Design the hand latch that fastens a cooler's spring strap to a lug on its mounting ring. Heights are from the lug's underside.

- The lug is 6 mm wide and up to 5.3 mm high, and stands 3 mm out from the ring. Its outer face is a 35 degree ramp, and a 0.5 mm lip hangs at its nose, from 2 mm out.
- The strap's end, 0.9 mm thick and sloping 35 degrees, has a slot 11.6 mm wide and 2.5 mm long. The latch hangs through it and rocks on it at a height of 17.4 mm. It must not fall out when unhooked.
- The strap pulls it up with 80 N for years.
- A thumb pushes it down with up to 130 N to fasten, and up to 150 N, down and inward, to let go.
- 100,000 a year, in dry indoor air.

It is one bent strip of C45 steel, 1.5 mm thick, stamped and nickel-plated.

The leg is 11 mm wide, to pass the slot. Above it the strip widens to 14 mm, and these shoulders rock on the strap with about 1.2 mm of bearing at each side. At the foot a 6.6 x 6 mm window fits round the lug, over a 2 mm bar that seats behind the lip.

The top bends out into a thumb tab, 15.5 mm long and rising 20 degrees. With 150 N at 10 mm from the bend, the stress is 150 × 10 / (14 × 1.5² / 6) = 286 MPa, so the steel needs no hardening.

That also allows the keeper. Once the leg hangs in the strap, a punch lances a 2.5 mm wide tongue 1.8 mm out of it. At 3.3 mm overall it no longer passes the 2.5 mm slot.

The model, in CadQuery:

```python
"""Latch.

The origin is at the bend, 25.3 mm above the lug's underside.
CATCH_Z, HOOK_Z, CREST_Z, PIVOT_Z and LATCH_TOP are heights above the motherboard.
The catch is the lug, the clip is the strap, and the spoon is the strap's sloping end.
"""

from math import cos, radians, sin, tan
import cadquery as cq

RING_R = 44
CATCH_Z = 9.5
CATCH_LIP = 0.5
CLIP_T = 0.9
CREST_Z = 24
SPOON_X = 41.8
SPOON_SLOPE = 35
HOOK_X, HOOK_Z = RING_R + 1.1, CATCH_Z + CATCH_LIP
LATCH_T, LATCH_W, LEG_W, LATCH_BEND_R, LATCH_TOP, THUMB_L, THUMB_SLOPE = 1.5, 14, 11, 2.5, 35.3, 15.5, 20
PIVOT_X = HOOK_X + LATCH_T / 2
PIVOT_Z = CREST_Z + (PIVOT_X - SPOON_X) * tan(radians(SPOON_SLOPE)) + CLIP_T / 2 / cos(radians(SPOON_SLOPE))
KEEPER_W, KEEPER_L, KEEPER_OUT, KEEPER_DROP = 2.5, 3.5, 1.8, 2.5
EYE_W, EYE_H, EYE_BAR = 6.6, 6, 2


def polar(r, angle):
    return r * cos(radians(angle)), r * sin(radians(angle))


LEG_END = HOOK_Z - EYE_BAR - LATCH_TOP


def bent_strip(thickness, radius, width):
    """Sheet with an upright leg, bent at the origin into the sloping thumb piece."""
    half = thickness / 2
    miter = half * tan(radians((90 - THUMB_SLOPE) / 2))
    tip_x, tip_z = polar(THUMB_L, THUMB_SLOPE)
    dx, dz = polar(half, THUMB_SLOPE + 90)
    return (
        cq.Workplane("XZ")
        .polyline([
            (-half, LEG_END),
            (-half, miter),
            (tip_x + dx, tip_z + dz),
            (tip_x - dx, tip_z - dz),
            (half, -miter),
            (half, LEG_END),
        ])
        .close()
        .extrude(width / 2, both=True)
        .edges(cq.selectors.NearestToPointSelector((-half, 0, miter)))
        .fillet(radius + thickness)
        .edges(cq.selectors.NearestToPointSelector((half, 0, -miter)))
        .fillet(radius)
    )


def eye():
    """The window that hooks under a catch of the ring."""
    return (
        cq.Workplane("YZ", origin=(0, 0, LEG_END + EYE_BAR))
        .rect(EYE_W, EYE_H, centered=(True, False))
        .extrude(LATCH_T, both=True)
        .edges("|X")
        .fillet(0.6)
    )


def latch_outline(length):
    """A narrow leg with the eye, and shoulders that rock on the clip's spoon."""
    shoulder = PIVOT_Z - HOOK_Z + EYE_BAR
    return (
        cq.Workplane("YZ", origin=(0, 0, LEG_END))
        .polyline([
            (-LEG_W / 2, 0),
            (LEG_W / 2, 0),
            (LEG_W / 2, shoulder),
            (LATCH_W / 2, shoulder),
            (LATCH_W / 2, length),
            (-LATCH_W / 2, length),
            (-LATCH_W / 2, shoulder),
            (-LEG_W / 2, shoulder),
        ])
        .close()
        .extrude(2 * THUMB_L, both=True)
        .edges("|X")
        .edges("<Z")
        .fillet(1.5)
        .cut(eye())
    )


def formed_latch():
    """The latch before its keeper is set."""
    return (
        bent_strip(LATCH_T, LATCH_BEND_R, LATCH_W)
        .faces(">X")
        .edges("not |Y")
        .fillet(1.5)
        .intersect(latch_outline(LATCH_TOP + THUMB_L))
    )


def keeper(out):
    return (
        cq.Workplane("XZ", origin=(-LATCH_T / 2, 0, PIVOT_Z - KEEPER_DROP - LATCH_TOP))
        .polyline([(0, -KEEPER_L), (LATCH_T, -KEEPER_L), (LATCH_T + out, 0), (out, 0)])
        .close()
        .extrude(KEEPER_W / 2, both=True)
    )


# Once the leg is through the clip, a punch lances out a keeper that no longer passes the slot
result = formed_latch().cut(keeper(0)).union(keeper(KEEPER_OUT))
```
